Forty-eight of these sheets form the 24 mm stator stack of a 0.5 kW servo motor, so 960,000 are needed a year. Dimensions are from the motor's axis.

- Rotor: 80 mm across, eight poles, 0.45 mWb a pole, up to 3000 rpm (200 Hz). Running gap 0.5 mm.
- Twelve coils, one a tooth, each 66 turns of 0.75 mm enamelled wire laid by a needle 2 mm wide. The slots also take 0.25 mm insulation.
- Frame: 120 mm bore, 0.1 mm interference.
- Two moulded end rings must be centred and clocked. Each has four pegs, 2.4 mm thick, at 56.3 mm radius and 90° apart. Moulding moves them radially by 0.15 mm and heat by 0.13 mm.
- Same outline for every sheet.

Iron carrying 200 Hz must be thin, and nearly a million sheets pay for a progressive die. I use 0.5 mm M400-50A, stamped as one closed ring: 120.1 mm outside for the shrink fit and 81 mm in the bore for the gap.

The teeth are 10 mm wide. A tooth takes about 0.39 mWb, so it works at 0.39 mWb / (10 mm x 24 mm) = 1.6 T. Behind the slot's middle the ring is 6 mm deep and carries 0.225 mWb, again about 1.6 T. Narrower iron would saturate sooner at peak current.

The slot mouth is 2.8 mm, just enough for the 2 mm needle with play.

Round holes would jam on pegs whose radius scatters. The four holes are therefore radial slots, 2.5 x 3.1 mm. Their flanks centre and clock a ring, while each peg has 0.35 mm of movement either way along its slot. The same slots take the stacking pins.

The part in build123d (millimetres):

```python
"""Lamination."""

import math
from build123d import *

STATOR_D = 120
TEETH = 12
SHEET_T = 0.5
SHRINK_FIT = 0.1
STATOR_BORE = 81
TOOTH_W = 10
TIP_BACK = 42.5
SLOT_BACK = 52.2
SLOT_MOUTH = 2.8
STACK_HOLE_D = 2.5
STACK_HOLE_R = 56.3
STACK_HOLE_L = 3.1  # the holes are radial slots: their flanks centre and clock a moulded ring, however it has shrunk


def spun(point, angle):
    return tuple(Vector(*point).rotate(Axis.Z, angle))[:2]


def ring_of(point, count, start=0):
    return [spun(point, start + 360 * k / count) for k in range(count)]


def slope(angle):
    return math.tan(math.radians(angle))


STACK_HOLES = ring_of((STACK_HOLE_R, 0), 4)
SLOT_ANGLE = 180 / TEETH


def lip(y):
    """The edge of the slot's mouth, beside the tooth on +y."""
    return (y * slope(SLOT_ANGLE) - SLOT_MOUTH / 2 / math.cos(math.radians(SLOT_ANGLE)), y)


def across_slot(side):
    """Points along the tooth on +y that end at the slot's back, carried on to the slot's middle and mirrored on to the next tooth clockwise."""
    back = side[-1][1]
    return [*side, (back * slope(SLOT_ANGLE), back), *(spun((-x, y), -2 * SLOT_ANGLE) for x, y in side[::-1])]


def slot_outline():
    """Open into the bore."""
    return across_slot([spun((-SLOT_MOUTH / 2, STATOR_BORE / 2 - 2), -SLOT_ANGLE), lip(TIP_BACK), (TOOTH_W / 2, TIP_BACK), (TOOTH_W / 2, SLOT_BACK)])


with BuildPart() as sheet:
    with BuildSketch():
        Circle((STATOR_D + SHRINK_FIT) / 2)
        Circle(STATOR_BORE / 2, mode=Mode.SUBTRACT)
        with PolarLocations(0, TEETH):
            Polygon(slot_outline()[::-1], align=None, mode=Mode.SUBTRACT)
        with PolarLocations(STACK_HOLE_R, len(STACK_HOLES)):
            SlotOverall(STACK_HOLE_L, STACK_HOLE_D, mode=Mode.SUBTRACT)
    extrude(amount=SHEET_T)

result = sheet.part
```
